- Thirty a year. Anchors the lower end of an air muscle in a robotic hand, feeds it with air and sets its length.
- It goes into an M6 thread in a plate 5 or 6 mm thick. Its shoulder stands 3.5 to 6.5 above the plate, adjustable by 1.2 either way.
- Below the plate come a lock nut 3 high and, where the shoulder stands 3.5 above a 6 mm plate, a spacer of 3. A spanner must hold the part while the nut is tightened. The air fitting, M3, comes last.
- The muscle's 6 mm stem plugs into a screw-in cartridge, M10 x 0.75, with a body 6.2 long. The stem reaches 9.5 below the seat face. An O-ring, 5.8 x 1.5, seals it.
- The muscle pulls 44 N, leaning by up to 15°, about 31 mm above the plate. Air at 0.3 MPa.
- Neighbouring muscles stand 12.5 apart.

The leaning pull makes the stem a small cantilever: 44 N x sin 15° x 31 mm = 350 N mm. In the hollow M6 thread that is about 39 MPa with the direct pull, easy for aluminium 6061-T6. So head and stem are turned as one piece.

The head is 12 mm in diameter, which leaves 0.5 mm to its neighbour, and 11 mm long, enough for the cartridge, the seal and a guide bore for the stem's nose. A 0.8 mm fillet eases the step to the stem.

The stem is 21.5 mm long. Lift, plate, spacer and nut take up to 15.5 mm. The last 4 mm carry two flats, 5 mm across, by which a spanner turns and holds the part. That leaves 2 mm for setting.

Air comes up a 2.5 mm bore, whose end is tapped M3 for the fitting. The outside is painted, except for threads and seal faces.

The part in build123d (millimetres):

```python
"""Short socket. z = 0 is its shoulder, which stands 3.5 to 6.5 above the plate; the stem points down."""

from build123d import *

M2, M25, M3, M4, M5, M6 = 2, 2.5, 3, 4, 5, 6
PITCH = {M2: 0.4, M25: 0.45, M3: 0.5, M4: 0.7, M5: 0.8, M6: 1}
RUN = 0.05  # running clearance, added to the guide bore
RIM_R = 0.6  # the head's rounded upper rim; the lower one has twice this radius
CARTRIDGE_D = 10
CARTRIDGE_PITCH = 0.75
CARTRIDGE_L = 6.2
SEAT_THREAD = 5
GLAND_D = 8.5
GLAND_DEEP = 1.9
GLAND_LEAD = 0.1
SEAT_LEAD = 0.2
STEM_D = 6
STEM_IN = 9.5
GUIDE_D = STEM_D + RUN  # the stem's nose stands in this bore, so that the cartridge and the bore take its side load and the O-ring none
SOCKET_D, SOCKET_L, SOCKET_ROOT_R = 12, 11, 0.8  # the head's diameter and length, and the fillet between it and the stem
SHORT_STEM = 21.5
STEM_CHAMFER = 0.7
TAIL_AF, TAIL_L = 5, 4
BARB_TAPPED = 3.6
BASE = (Align.CENTER, Align.CENTER, Align.MIN)


def half_section(profile):
    """A turned piece's half section from its (radius, z) corners. A third figure is the radius of an arc to that corner, negative if it runs clockwise."""
    with BuildSketch(Plane.XZ, mode=Mode.PRIVATE) as sketch:
        with BuildLine():
            for start, (r, z, *arc) in zip([profile[-1], *profile], profile):
                RadiusArc(tuple(start[:2]), (r, z), -arc[0]) if arc else Line(tuple(start[:2]), (r, z))
        make_face()
    return sketch.sketch


def turned(profile):
    with BuildPart(mode=Mode.PRIVATE) as piece:
        revolve(half_section(profile), Axis.Z)
    return piece.part


def seat_bores():
    """The half section of a cartridge's seat below its thread: the O-ring's gland with its lead-in, then the guide for the stem's nose."""
    gland, guide, floor = GLAND_D / 2, GUIDE_D / 2, -CARTRIDGE_L - GLAND_DEEP
    return [(gland + GLAND_LEAD, -CARTRIDGE_L), (gland, -CARTRIDGE_L - GLAND_LEAD), (gland, floor), (guide, floor), (guide, -STEM_IN)]


def cartridge_seat():
    """A tapped seat from z = 0 downward."""
    r, core = CARTRIDGE_D / 2, (CARTRIDGE_D - CARTRIDGE_PITCH) / 2
    return turned([(0, 0), (r + SEAT_LEAD, 0), (r, -SEAT_LEAD), (r, -SEAT_THREAD), (core, -SEAT_THREAD), (core, -CARTRIDGE_L), *seat_bores(), (0, -STEM_IN)])


stem = SHORT_STEM

r, neck, bore, root = SOCKET_D / 2, M6 / 2, (M3 - PITCH[M3]) / 2, SOCKET_ROOT_R
with BuildPart() as piece:
    revolve(half_section([(bore, BARB_TAPPED - stem), (M3 / 2, BARB_TAPPED - stem), (M3 / 2, -stem), (neck - STEM_CHAMFER, -stem), (neck, STEM_CHAMFER - stem), (neck, -root), (neck + root, 0, -root),
                          (r - 2 * RIM_R, 0), (r, 2 * RIM_R, 2 * RIM_R), (r, SOCKET_L - RIM_R), (r - RIM_R, SOCKET_L, RIM_R), (bore, SOCKET_L)]), Axis.Z)
    with Locations((0, 0, SOCKET_L)):
        add(cartridge_seat(), mode=Mode.SUBTRACT)
    with Locations(*[(side * (TAIL_AF + M6) / 2, 0, -stem) for side in (-1, 1)]):
        Box(M6, M6, TAIL_L, align=BASE, mode=Mode.SUBTRACT)

result = piece.part
```
